Two equal gears at the side of a robot's wrist pass the tool's drive from one cross shaft to another, through an idler between them.
- Each sits on a shaft end of 8.02 mm diameter and 8 mm length, behind which is a 10 mm shoulder.
- The idler has 48 teeth of module 1 and a face of 8 mm. Its axis is 42 mm from each shaft.
- Nothing may stand out past the shaft's end, as a cover lies close by.
- Torque: 0.7 N m at peak, reversing. Speed: 3,750 rpm.
- A 50:1 reducer follows, so small errors of angle matter little.
- Grease lubrication, two shifts a day. Flanks can't be ground at the maker's.
- Six hundred are needed a year.

Centres of 42 mm and the idler's 48 teeth leave 36 teeth here, 38 mm over the tips. The gear is a plain disc as wide as the idler, with no hub, since nothing may stand out.

That leaves no room for a set screw, and a keyway would weaken an 8 mm shaft. The bore is ground to 8.00 mm and pressed on instead. With 0.02 mm of interference the fit grips with about 240 MPa and holds nearly 20 N m, far above 0.7.

The tooth force is only 0.7 / 0.018 = 39 N, so wear over long shifts matters more than strength. The teeth are hobbed in 16MnCr5 and case-hardened. The flanks stay unground: at 7 m/s a little distortion is bearable, and the reducer divides the error by 50. Each tooth is cut 0.08 mm thin to leave play for it.

CAD program (CadQuery, mm):

```python
"""Side gear. It seats on the shaft's shoulder at z = 53, and z runs toward the shaft's end at 61."""

import math
import cadquery as cq

BACKLASH = 0.08
module = 1
teeth = 36
z = (53, 61)  # the face, from and to
bore = 8
edge = 0.3  # chamfer on every outer corner


def half_tooth(gear_radius, module, radius):
    """Half the angle of a 20 degree involute tooth at a radius."""
    involute = lambda r: math.tan(a := math.acos(min(1, gear_radius * math.cos(math.radians(20)) / r))) - a
    return (math.pi * module / 2 - BACKLASH) / (2 * gear_radius) + involute(gear_radius) - involute(radius)


def toothed(module, teeth, z):
    """The toothed outline over the gear's face; a tooth points along +x."""
    pitch = module * teeth / 2
    root, tip, base = pitch - 1.25 * module, pitch + module + 0.2, pitch * math.cos(math.radians(20))
    start = max(base, root + 0.2)

    def spot(r, side, k):
        angle = 2 * math.pi * k / teeth + side * half_tooth(pitch, module, r)
        return r * math.cos(angle), r * math.sin(angle)

    outline = cq.Workplane("XY", origin=(0, 0, z[0])).moveTo(*spot(root, -1, 0))
    for k in range(teeth):
        rising, falling = ([spot(r, side, k) for r in (root, start, pitch, tip)] for side in (-1, 1))
        if k > 0:
            outline = outline.lineTo(*rising[0])
        outline = (
            outline.lineTo(*rising[1])
            .threePointArc(rising[2], rising[3])
            .lineTo(*falling[3])
            .threePointArc(falling[2], falling[1])
            .lineTo(*falling[0])
        )
    return outline.close().extrude(z[1] - z[0])


blank = (
    cq.Workplane("XY", origin=(0, 0, z[0]))
    .circle(module * (teeth + 2) / 2)
    .circle(bore / 2)
    .extrude(z[1] - z[0])
    .faces("<Z or >Z")
    .edges()
    .chamfer(edge)
)

result = blank.intersect(toothed(module, teeth, z))
```
